In our flooded thruster motor one part must hold both shaft bushes and the stator in line. The air gap is only 0.47 mm, so stator and bushes have to run true to each other.

Positions run aft from the front face of the stator base, a sintered nylon hub with a reamed 11 mm bore, 14 mm deep and chamfered to 11.6 mm at the back. The stator starts at 18 mm and is 12 long; its bore is 11 mm with a flat 4.9 mm from the axis, and it's bonded on. A plastic bush goes into each end, 7.05 mm across and 6 long with a 10 mm flange. The aft flange's inner face sits at 33 mm.

Thrust is 23 N forward on the aft bush and 18 N aft on the front one. Peak torque is 0.35 N m. Fresh water. Four a year.

Since the gap stays even only if the stator's seat runs true to the bushes' bore, the two are cut in a single chucking. That makes it a turned part, in 6061-T6, anodised against the water.

It's 33 mm long with a 7 mm bore. The front 14 mm is a knurled spigot, 11.06 mm across, pressed into the nylon hub; the knurl takes the torque and the 18 N aft. Going ahead, a 13.5 mm shoulder bears on the hub's back face. 23 N on about 37 mm² is 0.6 MPa, easy for nylon.

The shoulder is 4 mm long, so its other side sets the stator at 18 mm. The stator's seat is 10.95 mm, which leaves room for glue. A flat milled 4.8 mm from the axis meets the one in the stator, so the glue doesn't carry the torque alone. Under it 1.3 mm of wall remains. All ends have 0.3 mm chamfers, to lead the bushes and the press in.

CAD program (CadQuery, mm):

```python
"""Bearing tube. z runs aft, and the stator base's front face lies at z = -8."""

import cadquery as cq

base_front = -8
base_back = 6
tube_d, tube_shoulder_d, tube_end, tube_edge = 11, 13.5, 25, 0.3  # the turned bearing tube carries bushes and stator, and so keeps the air gap even
tube_press = 0.06
stator_play = 0.05
tube_flat = 4.8
stator_z = 10
bush_d = 7


def turned(profile):
    """Revolves (radius, z) points about Z."""
    return cq.Workplane("XZ").polyline(profile).close().revolve(360, (0, 0), (0, 1))


spigot, seat, shoulder, inner = (tube_d + tube_press) / 2, (tube_d - stator_play) / 2, tube_shoulder_d / 2, bush_d / 2
tube = turned([
    (inner + tube_edge, base_front), (spigot - tube_edge, base_front), (spigot, base_front + tube_edge),
    (spigot, base_back), (shoulder, base_back), (shoulder, stator_z), (seat, stator_z),
    (seat, tube_end - tube_edge), (seat - tube_edge, tube_end), (inner + tube_edge, tube_end),
    (inner, tube_end - tube_edge), (inner, base_front + tube_edge),
])
flat = (
    cq.Workplane("XY", origin=(tube_flat, 0, stator_z))
    .box(tube_d, tube_d, tube_end - stator_z, centered=(False, True, False))
)

result = tube.cut(flat)
```
